This is the underside cover of a drone's centre frame, out in sun, rain and dust. From the level seam with the canopy (outline 482 × 460 mm), the frame's deck lies 29.5 mm down. Six 2.9 mm tapping screws enter it from below, 114 mm from the centre at bearings of 0, 60, 120, 180, 240 and 300°, and carry the cover. Arm seals with 60 mm necks and 74 mm flanges sit on the seam, in flats 230 mm out at 30, 90, 150, 210, 270 and 330°. Four leg sockets are bolted to the deck after the cover is on, at x ±78 and y ±139 mm; their flanges are 44 × 36 mm, and the legs lean outward by 19°. Battery leads leave through a 76 × 16 mm rubber gland at y −40 mm. The canopy has a 1 mm skin at the seam, 8.3 mm high, a 5 mm key at the nose (x −241 mm), at y +20 mm, and six M3 screws 4 mm above the seam, in the middle of the nose, the tail and the four long sides. Water must drain and warm air escape. Build rate: 1,000 a year.

The shell carries little but itself, so weathering decides: ASA, injection moulded in one piece with walls of 2.1 to 2.3 mm.

The sides drop almost straight for 37 mm, which gives the 74 mm seal flanges a flat to lie on. They then slope in to a floor 59 mm below the seam. From it six hollow posts rise 29.5 mm to the deck, and the screws clamp their tops. Hollow posts keep the wall even, so the floor does not sink beneath them.

Openings of 50 × 72 mm lie where the leaning legs cross the floor and pass the sockets' flanges. Water drains through them too. Under each arm, five slots in the slope let air out.

An 8 mm lip fits inside the canopy's skin with 0.2 mm of play and is notched for the key. It is only about 1 mm thick, too thin for a thread, so pads behind it hold heat-set M3 inserts. Their holes are drilled after moulding.

A lip that followed the round of the arm openings would at its top lean 1.1 mm over each side of them, which a mould that opens straight up and down cannot release. So the lip's ends rise upright from the seam, 60.4 mm apart at each opening, with 1° of draft.

CAD program (build123d, mm):

```python
"""Lower shell."""

import functools
import math
from build123d import *

ARMS = (30, 90, 150, 210, 270, 330)     # bearing of each arm
DRAFT = 1
CLEAR = {3: 3.4, 4: 4.5, 5: 5.5}
INSERT_HOLE = 4
SHELL_WALL, SHELL_CORNER = 2.3, 5
FACE_R, FACE_HALF = 230, 44             # the flat round each arm
NOSE, WAIST = (241, 36), (78, 178)
SKIRT_Z, BELLY_Z, BELLY_INSET = -37, -59, 17
LIP_H, LIP_OUT, LIP_GAP = 8, 1, 0.2     # lip of the lower shell inside the canopy
CANOPY_KEY, CANOPY_KEY_Y = 5, 20        # rib at the nose that lets the canopy on one way round only
PORT_D = 60
VENTS, VENT_PITCH, VENT_W, VENT_R, VENT_L = 5, 10, 6, 219.5, 9
LEG_WINDOW, LEG_WINDOW_Y = (50, 72), 149
SIDE_SCREW_Z, SIDE_PAD = 4, (9, 4.6)
TOWER_R, TOWER_D = 114, 13              # posts under the deck, one between each two arms
ROOF_WALL = 2.1
BOTTOM_T = 2.5
DECK = 27                               # from the seam down to the deck's upper face; the deck is BOTTOM_T thick
LEAD_SLOT, LEAD_Y = (76, 16), -40       # way out for the battery leads
LEG_X = 78
UP, DOWN = (Align.CENTER, Align.CENTER, Align.MIN), (Align.CENTER, Align.CENTER, Align.MAX)


def sin(angle):
    return math.sin(math.radians(angle))


def cos(angle):
    return math.cos(math.radians(angle))


def tan(angle):
    return math.tan(math.radians(angle))


def polar(bearing, r, across=0):
    """The plan point at r along a bearing and across it."""
    return r * cos(bearing) - across * sin(bearing), r * sin(bearing) + across * cos(bearing)


def fourfold(quarter):
    """The closed outline that has these corners in its first quarter."""
    half = [*quarter, *((-x, y) for x, y in reversed(quarter))]
    return [*half, *((-x, -y) for x, y in half)]


def inset(corners, by):
    """The corners of an anticlockwise outline with each side moved inward."""
    moved = []
    for before, here, after in zip(corners[-1:] + corners, corners, corners[1:] + corners[:1]):
        a, b = (Vector(here) - Vector(before)).normalized(), (Vector(after) - Vector(here)).normalized()
        shift = Vector(-a.Y - b.Y, a.X + b.X) * by / (1 + a.dot(b))
        moved.append((here[0] + shift.X, here[1] + shift.Y))
    return moved


def rounded(corners, radius, plane=Plane.XY):
    """A polygon with round corners."""
    with BuildSketch(plane) as outline:
        Polygon(*corners, align=None)
        fillet(outline.vertices(), radius)
    return outline.sketch


def tapered(corners, radius, levels):
    """A solid through the outline at each of the levels (height, inset)."""
    with BuildPart() as solid:
        loft([rounded(inset(corners, by), radius, Plane.XY.offset(z)) for z, by in levels], ruled=True)
    return solid.part


HULL = fourfold([NOSE, polar(ARMS[0], FACE_R, -FACE_HALF), polar(ARMS[0], FACE_R, FACE_HALF), WAIST, (FACE_HALF, FACE_R)])
TOWERS = [polar(a - ARMS[0], TOWER_R) for a in ARMS]


def side_screws():
    """A plane, facing out, in the middle of the nose, the tail and each long side."""
    sides = [(Vector(HULL[k]), Vector(HULL[(k + 1) % len(HULL)])) for k in (2, 6, 9, 12, 16, 19)]
    return [Plane((a + b) / 2 + Vector(0, 0, SIDE_SCREW_Z), x_dir=b - a, z_dir=(b - a).cross(Vector(0, 0, 1))) for a, b in sides]


def ports(d=PORT_D, length=30):
    """The six openings for the arms."""
    with BuildPart() as cutters:
        with PolarLocations(FACE_R - 15, len(ARMS), ARMS[0]):
            Cylinder(d / 2, length, rotation=(0, 90, 0), align=UP)
    return cutters.part


def canopy_key(grow=0.0):
    """The room of the canopy's key, or of its notch in the lower shell's lip."""
    with BuildPart() as key:
        with BuildSketch():
            with Locations((-NOSE[0], CANOPY_KEY_Y)):
                Rectangle(10, CANOPY_KEY + 2 * grow)
        extrude(amount=LIP_H + 1, taper=-3)
    return key.part


def belly(wall=0.0):
    """All that lies within the lower shell's outside, or so far inside it."""
    knee, foot = SKIRT_Z + wall / 3, BELLY_Z + wall * ROOF_WALL / SHELL_WALL
    return tapered(HULL, SHELL_CORNER, [(foot, BELLY_INSET + wall / 2), (knee, wall - knee * tan(DRAFT)), (0, wall)])


def towers(wall=0.0):
    """The hollow posts that reach up to the deck, or what lies so far inside them."""
    height = -DECK - BOTTOM_T - wall - BELLY_Z
    with BuildPart() as posts:
        with Locations(*[(x, y, BELLY_Z) for x, y in TOWERS]):
            Cone(TOWER_D / 2 - wall + height * tan(3), TOWER_D / 2 - wall, height, align=UP)
    return posts.part


def leg_windows(grow=0.0):
    with BuildPart() as cutters:
        with BuildSketch(Plane.XY.offset(BELLY_Z - 1)):
            with GridLocations(2 * LEG_X, 2 * LEG_WINDOW_Y, 2, 2):
                RectangleRounded(LEG_WINDOW[0] + 2 * grow, LEG_WINDOW[1] + 2 * grow, 4)
        extrude(amount=SKIRT_Z - BELLY_Z + grow, taper=DRAFT)
    return cutters.part


@functools.cache
def lower_shell_moulding():
    with BuildPart() as shell:
        add(belly())
        add(tapered(HULL, SHELL_CORNER, [(0, LIP_OUT + LIP_GAP), (LIP_H, LIP_OUT + LIP_GAP + LIP_H * tan(DRAFT))]))
        add(belly(SHELL_WALL), mode=Mode.SUBTRACT)
        add(tapered(HULL, SHELL_CORNER, [(0, SHELL_WALL), (LIP_H, SHELL_WALL - LIP_H * tan(0.6))]), mode=Mode.SUBTRACT)
        for side in side_screws():  # pads for the inserts that take the canopy's screws
            foot = Plane(side.origin, x_dir=side.x_dir, z_dir=(0, 0, 1))
            with BuildPart(mode=Mode.PRIVATE) as pad:
                for z, wider in ((SKIRT_Z - 8, 0.55), (LIP_H, 0)):
                    with BuildSketch(foot.offset(z - SIDE_SCREW_Z)):
                        with Locations((0, 1.8)):
                            Rectangle(SIDE_PAD[0] + 2 * wider, SIDE_PAD[1] - 1.3 + wider, align=(Align.CENTER, Align.MIN))
                loft()
                add(tapered(HULL, SHELL_CORNER, [(BELLY_Z, BELLY_INSET + 1), (SKIRT_Z, 1.5), (LIP_H + 1, 1.5)]), mode=Mode.INTERSECT)
            add(pad.part)
        add(canopy_key(0.5), mode=Mode.SUBTRACT)
        add(towers())
        add(towers(2), mode=Mode.SUBTRACT)
        add(ports(), mode=Mode.SUBTRACT)
        with BuildSketch():  # the lip's ends stand upright beside the arm openings, so that the mould can open
            with PolarLocations(FACE_R, len(ARMS), ARMS[0]):
                Rectangle(10, PORT_D + 2 * LIP_GAP)
        extrude(amount=LIP_H + 1, taper=-DRAFT, mode=Mode.SUBTRACT)
        add(leg_windows(), mode=Mode.SUBTRACT)
        with BuildSketch(Plane.XY.offset(BELLY_Z)):
            with PolarLocations(VENT_R, len(ARMS), ARMS[0]):
                with GridLocations(0, VENT_PITCH, 1, VENTS):
                    Rectangle(VENT_L, VENT_W)
            with Locations((0, LEAD_Y)):
                SlotOverall(*LEAD_SLOT)
        extrude(amount=SKIRT_Z - BELLY_Z, mode=Mode.SUBTRACT)
        with Locations(*[(x, y, -DECK) for x, y in TOWERS]):
            Cylinder(CLEAR[3] / 2, 8, align=DOWN, mode=Mode.SUBTRACT)
    return shell.part


with BuildPart() as shell:
    add(lower_shell_moulding())
    with Locations(*side_screws()):
        Cylinder(INSERT_HOLE / 2, 16, mode=Mode.SUBTRACT)

result = shell.part
```
